- One length of the channel in which a gantry's energy chain runs, beside a raised runway.
- Chain: 170 mm wide, 60 mm high. Its upper run slides on the lower one, or on support bars, 0.5 mm higher than two stacked chains. Both runs need side guidance.
- Brackets carry the channel every 1,200 mm. Each has a flat seat 60 mm wide, shared by two lengths, with a 6.6 mm hole on the centreline 13 mm to either side of its middle.
- Support bars: 15.9 mm wide, 396 mm long, standing 77 mm to either side of the centreline. The first bar's middle is 200 mm from a bracket's middle, the next ones follow every 400 mm. Each has M6 threads in its underside, 100 mm to either side of its middle.
- Weight of chain and cables: up to 12 kg per metre.
- Quantity: 144 a year. Indoors, dusty.

Both chain runs need a wall beside them, so the piece is a U bent from 1.9 mm DC01 sheet, 179 mm wide and 124 mm high outside. Inside it measures 175.2 mm, which leaves the chain 2.6 mm a side. The upper run's top lies 120.5 mm above the floor of the U and 122.4 mm above its underside, so the walls cover it with 1.6 mm to spare.

The length is 1,199 mm, 1 mm under the bracket pitch, so neighbours don't push on each other. One 6.6 mm hole near each end meets the bracket; twelve more take the support bars. Every length has them, so all are alike.

Between brackets the two runs, one over the other, bend it with 2 x 118 x 1.2² / 8 = 42 N·m. The two walls alone, 9,700 mm³, see about 4 MPa. Thin sheet is therefore enough, and two bends finish the shape. Powder coating protects it.

The part in build123d (millimetres):

```python
"""Chain trough."""

from typing import NamedTuple
from build123d import *

EZ = Vector(0, 0, 1)
DOWN = (Align.CENTER, Align.CENTER, Align.MAX)
CLEAR = {3: 3.4, 4: 4.5, 5: 5.5, 6: 6.6, 8: 9, 10: 11, 12: 13.5, 16: 17.5, 20: 22, 24: 26}


class Holes(NamedTuple):
    """Like holes: size, mouths, direction and depth; pitch if tapped, sink if countersunk."""
    d: float
    at: list
    along: Vector
    depth: float
    pitch: float = 0
    blind: bool = False
    sink: float = 0
    reamed: bool = False


def grid(xs, ys):
    return [(x, y) for x in xs for y in ys]


def pair(half, about=0):
    return about - half, about + half


def row(count, pitch):
    return [(k - (count - 1) / 2) * pitch for k in range(count)]


T2 = 1.9
T16 = 15.88
TRAY_LONG = 1200  # one length from bracket to bracket
STATIONS = [-100 + TRAY_LONG * k for k in range(9)] + [10100]
TRAY_SCREW = 13
TROUGH = (179, 124)  # guides both runs of the X chain over their whole height, with 2.6 of play a side
NOSE_HIGH = 64
GLIDE_LONG = 396
GLIDE_SCREWS = pair(100)
GLIDES = [7500 + y for y in row(12, GLIDE_LONG + 4)]
X_CHAIN = (170, 60, 90, 193)
LEAD_IN = 0.5


def drill(*tables):
    """Cuts the holes; a blind thread's core runs on by three pitches."""
    for h in tables:
        with Locations(*[Plane(p, z_dir=-h.along) for p in h.at]):
            Cylinder(h.d / 2, h.depth, align=DOWN, mode=Mode.SUBTRACT)
            if h.pitch and h.blind:
                Cylinder(round(h.d - h.pitch, 1) / 2, h.depth + 3 * h.pitch, align=DOWN, mode=Mode.SUBTRACT)
            if h.sink:
                with Locations((0, 0, LEAD_IN)):  # runs out through a face that rises beside the hole
                    Cone(0, h.sink / 2 + LEAD_IN, h.sink / 2 + LEAD_IN, align=DOWN, mode=Mode.SUBTRACT)


def outline(points):
    """A polygon through the points, whichever way round they run."""
    area = sum(p[0] * q[1] - q[0] * p[1] for p, q in zip(points, points[1:] + points[:1]))
    return Polygon(*(points if area > 0 else points[::-1]), align=None)


def between(x0, x1, y0, y1, r=0, mode=Mode.ADD):
    with Locations(((x0 + x1) / 2, (y0 + y1) / 2)):
        return RectangleRounded(abs(x1 - x0), abs(y1 - y0), r, mode=mode) if r else Rectangle(abs(x1 - x0), abs(y1 - y0), mode=mode)


def fold(start, end, t, high, on=Plane.XY, way=1, shape=None, r=0):
    """A flange bent square, inside radius r or t, from an edge of the sheet that lies on the plane and left of start -> end.

    high is its outside height, shape its outline if it is no rectangle. Gives the flange's plane: x along the edge, y away from the bend."""
    start, end = on.from_local_coords(start), on.from_local_coords(end)
    along, long = (end - start).normalized(), (end - start).length
    out, up = along.cross(on.z_dir), on.z_dir * way
    r = r or t
    centre = start + on.z_dir * (r + t if way > 0 else -r)
    with BuildSketch(Plane(centre, x_dir=out, z_dir=out.cross(-up))) as quarter:
        Circle(r + t)
        Circle(r, mode=Mode.SUBTRACT)
        Rectangle(r + t, r + t, align=Align.MIN, mode=Mode.INTERSECT)
    extrude(quarter.sketch, amount=long, dir=along)
    face = Plane(centre + out * (r if way > 0 else r + t), x_dir=along, z_dir=along.cross(up))
    with BuildSketch(face) as wall:
        outline(shape or [(0, 0), (long, 0), (long, high - r - t), (0, high - r - t)])
    extrude(wall.sketch, amount=t, dir=face.z_dir)
    return face


GLIDE_X = (X_CHAIN[0] - T16) / 2
GLIDE_SEATS = grid(pair(GLIDE_X), [y + s for y in GLIDES for s in GLIDE_SCREWS])


def tray_screws(stations, start, end):
    """Two on each bracket."""
    return [y for station in stations for y in pair(TRAY_SCREW, station) if start < y < end]


def floor_holes(stations, start, long, more=()):
    """Their y counts from the middle of the bracket at the near end; the sheet begins 0.5 further on."""
    points = [*grid([0], tray_screws(stations, start, start + long)), *((x, y) for x, y in more if start < y < start + long)]
    return [Holes(CLEAR[6], [(x, y - start, 0) for x, y in points], EZ, T2)]


TROUGH_HOLES = floor_holes(STATIONS, STATIONS[5], TRAY_LONG, GLIDE_SEATS)
size = TROUGH
t = T2
y0 = 0.5
y1 = TRAY_LONG - 0.5
holes = TROUGH_HOLES
window = None
nose = 0

half, long, high = size[0] / 2 - 2 * t, y1 - y0, size[1] - 2 * t
wall = [(0, 0), (long, 0), (long, high), *([(nose, high), (0, NOSE_HIGH - 2 * t)] if nose else [(0, high)])]
with BuildPart() as tray:
    with BuildSketch():
        between(-half, half, y0, y1)
        if window:
            between(*pair(window[1] / 2), *pair(window[2] / 2, window[0]), 15, Mode.SUBTRACT)
    extrude(amount=t)
    fold((half, y0), (half, y1), t, size[1], shape=wall)
    fold((-half, y1), (-half, y0), t, size[1], shape=[(long - x, y) for x, y in wall])
    drill(*holes)

result = tray.part
```
